- Houses the speed controller of a submerged motor, and reaches into the dry leg of a rescue buoy.
- Datum: the motor's axis, and the front face of the motor's end cover. Distances run forward.
- Cover: a spigot 43.9 mm across and 9.5 mm long, with an O-ring 41 x 2 mm made for a 44 mm bore; unsqueezed, it stands 45 mm across. M3 threads sit on the diagonals at radius 31.8 mm.
- Leg: its end face lies at 4.3 mm and has a 50 mm hole. A 2 mm gasket, 50 mm inside and 72 mm outside, needs to be squeezed to 1.6 mm on that face.
- A 72.2 mm hole in a mounting floor surrounds the joint.
- Controller: potted, 43.8 mm across and 28 mm long, 70 A. It must shed its heat.
- Cable: 11 mm, through a grommet for a 14 mm hole in a 4 mm wall. It needs about 8 mm to spread before the controller.
- Salt water up to the gasket.
- 2,000 a year.

Heat has to leave the controller through the can's wall and flange into the motor's cover. That rules out plastic. The can is turned in aluminium 6061 and hard anodised, with the O-ring's bore finished in the same work. The chamfer at the bore's mouth opens to 45.2 mm over a length of 2 mm, because the unsqueezed O-ring stands 45 mm across. A chamfer to only 44.8 mm would be 0.2 mm narrower than the ring, and its edge could nick it.

Its 44 mm bore fits both controller and spigot. The depth of 47.5 mm adds up from the spigot's 9.5, a 2 mm gap, the controller's 28 and 8 mm for the cable. Outside it is 49 mm, which passes the leg's hole and leaves a 2.5 mm wall.

The flange is 72 mm wide and 2.7 mm thick: 4.3 mm less the squeezed gasket. Its four M3 screws go in from the leg's side, countersunk so that the gasket lies flat. At radius 31.8 mm their heads leave an unbroken sealing land 3.4 mm wide inside them.

The end wall is 4 mm thick, with the grommet's 14 mm hole in the middle.

The part in FreeCAD (millimetres):

```python
"""Controller can. X runs aft along the motor's axis; the front face of the motor's end cover lies at X = 33.5."""

import math
import FreeCAD as App
import Part
from FreeCAD import Vector

SPIGOT_LONG = 29.2  # X of the leg's end face
CABLE_D = 4
FEEDER_D = 11
GROMMETS = {CABLE_D: (7, 11), FEEDER_D: (14, 18)}  # bore: hole, flange
INTAKE_FLOOR = 33.5
CAN_D, CAN_BORE, CAN_FLANGE_D, CAN_FRONT, CAN_FLOOR = 49, 44, 72, -18, -14
CAN_FACE = SPIGOT_LONG + 1.6
CAN_SCREW_R = 31.8


def turned(profile):
    """A solid of revolution from corners (along the axis, diameter)."""
    corners = [Vector(a, d / 2, 0) for a, d in profile]
    face = Part.Face(Part.makePolygon(corners + corners[:1]))
    return face.revolve(Vector(0, 0, 0), Vector(1, 0, 0), 360)


def ring_of(count, radius, start=45):
    return [(radius * math.cos(math.radians(start + 360 * k / count)), radius * math.sin(math.radians(start + 360 * k / count))) for k in range(count)]


def countersunk(seat, depth):
    """For a screw ISO 10642 M3."""
    return turned([(0, 0), (0, 6.8), (1.7, 3.4), (depth, 3.4), (depth, 0)]).translated(seat)


def can_screw_seats(x):
    return [Vector(x, y, z) for y, z in ring_of(4, CAN_SCREW_R)]


CAN = [(CAN_FRONT, CAN_D - 2), (CAN_FRONT + 1, CAN_D), (CAN_FACE, CAN_D), (CAN_FACE, CAN_FLANGE_D - 0.6), (CAN_FACE + 0.3, CAN_FLANGE_D), (INTAKE_FLOOR, CAN_FLANGE_D)]
CAN_INSIDE = [(CAN_FRONT, GROMMETS[FEEDER_D][0]), (CAN_FLOOR, GROMMETS[FEEDER_D][0]), (CAN_FLOOR, CAN_BORE), (INTAKE_FLOOR - 2, CAN_BORE), (INTAKE_FLOOR, CAN_BORE + 1.2)]  # the mouth opens wider than the unsqueezed O-ring

can = turned(CAN + CAN_INSIDE[::-1])
can = can.cut([countersunk(seat, INTAKE_FLOOR - CAN_FACE) for seat in can_screw_seats(CAN_FACE)])

result = can
Part.show(result)
```
